On an armoured display torso, a bright trim plate covers the lower middle of the breast plate. Coordinates: x from the midline, y negative toward the front, z from the table.

- The breast plate's lower edge is at z = 156. Its surface lies at y = -109 there, -112 at z = 175 and -119 at z = 220. It falls back some 3 mm at x = ±37.
- It has two sockets, 8.4 mm across, at x = 0. Their floors are at y = -106.5, z = 175 and y = -113.5, z = 220. The upper one is drawn out by 0.8 mm in height.
- A 2.9 mm tapping screw, 9.5 mm long, comes from behind through each floor; its head bears 2.5 mm behind the floor.
- No fastener may show in front.
- Room: x = ±42, z = 140 to 245.
- Indoors, touched by visitors; 60 a year.

No fastener may show, so two 8 mm pegs on the back reach the socket floors and take the screws from behind. The lower peg locates the plate. The upper one can shift in its slot, which takes up the scatter between two printed pieces.

The plate is sintered in PA12. Its back follows the curved breast plate at a gap of 0.3 mm, so the pegs alone carry it and it can't rock on a high spot. Both pegs stand on the midline, though: a hard push on a side edge can tip the plate until it closes the gap there and rests on the breast plate. The pilot holes are 2.3 mm and stop more than 3 mm short of the front.

In front it is a flat, leaning shield, 74 mm across at its widest and narrowing upward. It stands about 6 mm proud at the screws. Corners are rounded by 4 mm and the front edge has a 1.5 mm chamfer, which is kind to hands. The lowest 10 mm hang free below the breast plate, where fingers can reach behind them, so their bottom and side edges at the rear are rounded by 0.5 mm. The back of this free end is flat and stands up to 3.4 mm behind the curved back above it. The step between the two is at z = 155.4, 0.6 mm under the breast plate's floor, which runs on backward from its lower edge. The step's upper edge stays sharp, but no finger fits in there; at z = 150 it would lie 6 mm below the floor, within reach. The lower peg's play of 0.2 mm in its socket can't close the 0.6 mm. Five dimples, 5 mm across and about 1.6 mm deep, decorate the lower part.

The model, in FreeCAD:

```python
"""Sternum plate."""

import math

import FreeCAD as App
import Part
from FreeCAD import Vector


def sin(angle):
    return math.sin(math.radians(angle))


def cos(angle):
    return math.cos(math.radians(angle))


SEAM = 0.3
PILOT_D = 2.3
RELIEF = 1.5  # sets the depth of the dimples
BREAST_ROWS = [(150, 100, -108, 20, 2.3), (209, 113, -117, 20, 2.3), (260, 124, -127, 20, 2.3), (310, 131, -137, 20, 2.3), (386, 134, -142, 20, 2.3)]
STERNUM_OUTLINE, STERNUM_FACE = [(30, 146), (37, 158), (18, 238)], ((-114, 146), (-127, 238))
STERNUM_SCREWS = (175, 220)
STERNUM_PEG = 8
STERNUM_DIMPLES = [(-16, 166), (0, 166), (16, 166), (-8, 155), (8, 155)]  # x, z
TAIL_TOP, TAIL_ROUND = 155.4, 0.5  # the free lower end: its step, close under the breast plate's floor, and the radius of its rear edges
FAR = 600
FRONT = Vector(0, -1, 0)


def steps(first, last, count):
    return [first + (last - first) * k / (count - 1) for k in range(count)]


def flip(point, side):
    return (side * point[0], *point[1:])


def both_sides(half):
    """A closed outline from its left half."""
    return [*half, *(flip(p, -1) for p in reversed(half) if p[0])]


def row_at(rows, x):
    """A table's values at x, on a smooth curve that never overshoots them."""
    x = min(max(x, rows[0][0]), rows[-1][0])
    k = min(sum(r[0] <= x for r in rows), len(rows) - 1) - 1
    h = rows[k + 1][0] - rows[k][0]
    t, values = (x - rows[k][0]) / h, []
    for i in range(1, len(rows[0])):
        rates = [(rows[j + 1][i] - rows[j][i]) / (rows[j + 1][0] - rows[j][0]) for j in (max(k - 1, 0), k, min(k + 1, len(rows) - 2))]
        p, q = (2 * a * b / (a + b) if a * b > 0 else 0 for a, b in zip(rates, rates[1:]))
        values.append((1 + 2 * t) * (1 - t) ** 2 * rows[k][i] + t * (1 - t) ** 2 * h * p + t * t * (3 - 2 * t) * rows[k + 1][i] + t * t * (t - 1) * h * q)
    return values


def grown(rows, z, grow):
    """Half width, front, back and fullness at z of a body that is grown square to its surface."""
    here, low, high = (row_at(rows, z + dz) for dz in (0, -1, 1))
    span = max(min(z + 1, rows[-1][0]) - max(z - 1, rows[0][0]), 1)
    return [here[i] + way * grow * min(math.hypot(1, (high[i] - low[i]) / span), 3) for i, way in enumerate((1, -1, 1))] + [here[3]]


def reach(a, b, n, angle):
    """The radius of an oval of fullness n (2: an ellipse) at an angle from its b axis."""
    return (abs(sin(angle) / a) ** n + abs(cos(angle) / b) ** n) ** (-1 / n)


def oval(z, a, front, back, n, count=32):
    turns = [170 + 360 * k / count for k in range(count)]
    points = [Vector(a * reach(1, 1, n, t) * sin(t), (front + back - (back - front) * reach(1, 1, n, t) * cos(t)) / 2, z) for t in turns]
    curve = Part.BSplineCurve()
    curve.interpolate(Points=points, PeriodicFlag=True, Parameters=[float(k) for k in range(count + 1)])
    return Part.Wire([curve.toShape()])


def body(rows, grow=0.0, count=14):
    """A smooth upright solid through rows."""
    sections = [oval(z, *grown(rows, z, grow)) for z in steps(rows[0][0], rows[-1][0], count)]
    return Part.makeLoft(sections, True, False, False, 8)


def peg(at, way, d, start, end):
    """A cylinder along way, from start to end as measured from at."""
    return Part.makeCylinder(d / 2, end - start, Vector(*at) + way * start, way)


def prism(points, way):
    """A closed outline, extruded along way."""
    return Part.Face(Part.makePolygon(points + points[:1])).extrude(way)


def face_edges(shape, side):
    """The edges of the flat faces that look to the front (side -1) or the rear (side 1)."""
    return [e for f in shape.Faces if isinstance(f.Surface, Part.Plane) and side * f.normalAt(0, 0).y > 0.9 for e in f.Edges]


def above(z):
    return Part.makeBox(2 * FAR, 2 * FAR, 2 * FAR - z, Vector(-FAR, -FAR, z))


def sternum_seats():
    return [(0, round(row_at(BREAST_ROWS, z)[1]) + 8, z) for z in STERNUM_SCREWS]


(y0, z0), (y1, z1) = STERNUM_FACE

# front view with round corners
plate = prism([Vector(x, -80, z) for x, z in both_sides(STERNUM_OUTLINE)], Vector(0, -60, 0))
plate = plate.makeFillet(4, [e for e in plate.Edges if abs(e.CenterOfMass.y + 110) < 0.01])

# side view: a leaning slab
side_view = [(y0, z0 - 1), (y1, z1 + 1), (y1 + 10, z1 + 1), (y0 + 10, z0 - 1)]
plate = plate.common(prism([Vector(-50, y, z) for y, z in side_view], Vector(100, 0, 0)))

plate = plate.makeChamfer(1.5, face_edges(plate, -1))
plate = plate.makeFillet(TAIL_ROUND, face_edges(plate, 1))  # the next cut leaves it on the free end alone

plate = plate.cut(body(BREAST_ROWS, SEAM, count=8).common(above(TAIL_TOP)))
plate = plate.cut([peg((x, y0 + (y1 - y0) * (z - z0) / (z1 - z0), z), FRONT, 5, -RELIEF, 2) for x, z in STERNUM_DIMPLES])
plate = plate.fuse([peg(p, FRONT, STERNUM_PEG, 2.5, 11) for p in sternum_seats()]).removeSplitter()
plate = plate.cut([peg(p, FRONT, PILOT_D, 0, 10.2) for p in sternum_seats()])

result = plate
Part.show(result)
```
